- Keeps rain and dust out of a robot arm's joint, under its removable end cover.
- It lies on the housing's flat round rim, 120 mm outside and 112 mm inside.
- The cover has a matching rim. Solid pillars inside the cover stand on the housing and fix the gap between the rims at 3.4 mm.
- A collar on the cover, 111.4 mm across, reaches through the middle.
- The cover comes off for service and must seal again.
- Target IP54, outdoors and beside a warm motor.
- Three to a machine, 150 a year.

The gap is fixed by the pillars, so the only way to get sealing pressure is to start thicker than 3.4 mm. A 4 mm ring is squeezed by 0.6 mm, or 15%. That is enough to follow a painted rim, and it can't be overtightened.

Silicone suits a seal that sits beside a warm motor and is opened again: it stays soft and recovers well.

The ring covers the whole rim, 120 mm outside and 112 inside, so it ends flush with the joint until it is squeezed. Silicone keeps its volume: at 3.4 mm thick the ring spreads from 4 mm wide to about 4.7, and bulges some 0.4 mm beyond the joint, which does no harm. The cover's collar keeps it centred, and it needs no groove or glue. A flat ring can be cut straight from sheet, which saves a mould.

CAD program (CadQuery, mm):

```python
"""Large gasket."""

import cadquery as cq

R = 60
CAST_WALL = 4
GASKET_T = 4

room_r = R - CAST_WALL

result = cq.Workplane("XY").circle(R).circle(room_r).extrude(GASKET_T)
```
